One piece must turn a piston's 10 mm stroke into 10 mm of opposite travel for two gripper jaws, pushing them open and pulling them shut. Take the floor of the jaw guide as datum, piston at its lowest. Each jaw has a T-slot sloping inward and up at 45 degrees: head 11.4 mm wide and 3.15 mm thick, neck 5.4 mm wide, its lower bearing face meeting the floor 16.3 mm from centre. The neck is 3.7 mm long and opens below into a room 12.4 mm wide. Along its middle the floor is sunk by 0.3 mm over a width of 14 mm. A lid lies 19.5 mm above the floor. Below, a 12 mm bush reaches from 0.4 to 13.5 mm down, and the piston's seat, 12 mm wide, is at 26 mm, with room for an M6 screw from underneath. The pull is 1,182 N, at worst all on one jaw. The slides are greased; 1,500 pieces a year.

The part is a roof-shaped head with two undercut wings on a round stem. It slides under load, so it is 16MnCr5: stem turned, head milled upright and then tilted for each wing, case-hardened and ground.

- **Head:** 9 mm high, so it stays 0.5 mm under the lid after its 10 mm rise.
- **Wings:** 11 mm wide and 3 mm thick on a 5 mm web, with 0.15 mm of play in the slot. The whole pull on one jaw gives 1,182 x √2 = 1,672 N. Over 10 mm of slope beside the grease hole, 2 x 2.8 mm wide, that is 30 MPa when closed and more when open.
- **Grease:** a cross hole through the web at each wing holds grease and feeds both hook faces.
- **Stem:** 11.95 mm and 26 mm long, tapered at its end to enter the bush's seal, with an M6 thread for the piston.

Chamfered wing corners help the head drop into the jaws.

The model, in CadQuery:

```python
"""Wedge hook."""

from math import radians, tan
import cadquery as cq

DRILL_POINT = 140


def pair(x, y):
    return [(-x, y), (x, y)]


STROKE = 10
SLOT_Z = 34.5
ROOF_Z = 28
STEM_D = 12
PISTON_Z = 3.5
BUSH_HEAD_H = 7
BUSH_Z = ROOF_Z - BUSH_HEAD_H
CUP_FLOOR = BUSH_Z - STROKE - PISTON_Z
STEM_SEAT_DEPTH = 2.5
WEDGE_ANGLE = 45
ROOT_FACE, HOOK_FACE, ROOF_FACE = 7.6, 11.6, 14.6
WEDGE_L, WEDGE_W, WEDGE_H, WEB_W, WING_LEAD_IN = 33, 11, 9, 5, 1
FLAT_RUN_OUT = 0.2  # the head's flats end this far down the stem
STEM_PLAY, STEM_TAPER, STEM_NOSE = 0.05, 1.2, 0.45  # pressing the bush in takes half of the play
STEM_L = SLOT_Z - PISTON_Z - CUP_FLOOR + STEM_SEAT_DEPTH
DRILL_D, DRILL_DEPTH, THREAD_D, THREAD_DEPTH, MOUTH_D = 5, 13, 6, 10.5, 6.6
WING_GREASE, WING_GREASE_D = pair(9.2, 6.5), 2  # each holds grease in the web and grooves both hook faces
UP = (True, True, False)


def mirrored(half):
    """A whole outline from its right half."""
    return half + [(-a, b) for a, b in reversed(half)]


def turned(corners):
    """A solid turned about the Z axis from its (radius, z) corners."""
    return cq.Workplane("XZ").polyline(corners).close().revolve(360, (0, 0), (0, 1))


def slant(near, far, width, y=0, side=1):
    """A band that runs along the wedge's slope, between two distances from the origin."""
    return (
        cq.Workplane("XY")
        .box(2 * WEDGE_L, width, far - near, centered=UP)
        .translate((0, y, near))
        .rotate((0, 0, 0), (0, 1, 0), side * WEDGE_ANGLE)
    )


def wedge_outline():
    """The wedge's head from above, with the lead-ins at its corners."""
    end, half = WEDGE_L / 2, WEDGE_W / 2
    return mirrored([(end - WING_LEAD_IN, -half), (end, WING_LEAD_IN - half), (end, half - WING_LEAD_IN), (end - WING_LEAD_IN, half)])


wedge = (
    cq.Workplane("XY")
    .box(WEDGE_L, WEDGE_W, WEDGE_H, centered=UP)
    .faces("<Z").edges("|Y").chamfer(WING_LEAD_IN)
    .intersect(cq.Workplane("XY").polyline(wedge_outline()).close().extrude(WEDGE_H))
)
wedge = wedge.cut(
    cq.Workplane("XZ")
    .pushPoints(WING_GREASE)
    .circle(WING_GREASE_D / 2)
    .extrude(WEDGE_W, both=True)
)
for side in (-1, 1):
    wedge = wedge.cut(slant(ROOF_FACE, WEDGE_L, 2 * WEDGE_W, side=side))
    for flank in (-1, 1):
        wedge = wedge.cut(slant(ROOT_FACE, HOOK_FACE, WEDGE_W, flank * (WEB_W + WEDGE_W) / 2, side))

stem = (STEM_D - STEM_PLAY) / 2
wedge = wedge.union(
    turned([(0, -STEM_L), (stem - STEM_NOSE, -STEM_L), (stem, STEM_TAPER - STEM_L), (stem, 0), (0, 0)])
)
wedge = wedge.cut(
    cq.Workplane("XY", origin=(0, 0, -FLAT_RUN_OUT))
    .pushPoints([(0, -WEDGE_W), (0, WEDGE_W)])
    .box(STEM_D, WEDGE_W, FLAT_RUN_OUT, centered=UP)
)

# the tapped hole in the stem's end, with its mouth and drill point
drill_r, thread_r, mouth_r = DRILL_D / 2, THREAD_D / 2, MOUTH_D / 2
wedge = wedge.cut(
    turned([
        (0, -STEM_L),
        (mouth_r, -STEM_L),
        (thread_r, mouth_r - thread_r - STEM_L),
        (thread_r, THREAD_DEPTH - STEM_L),
        (drill_r, THREAD_DEPTH - STEM_L),
        (drill_r, DRILL_DEPTH - STEM_L),
        (0, DRILL_DEPTH + drill_r / tan(radians(DRILL_POINT / 2)) - STEM_L),
    ])
)

result = wedge
```
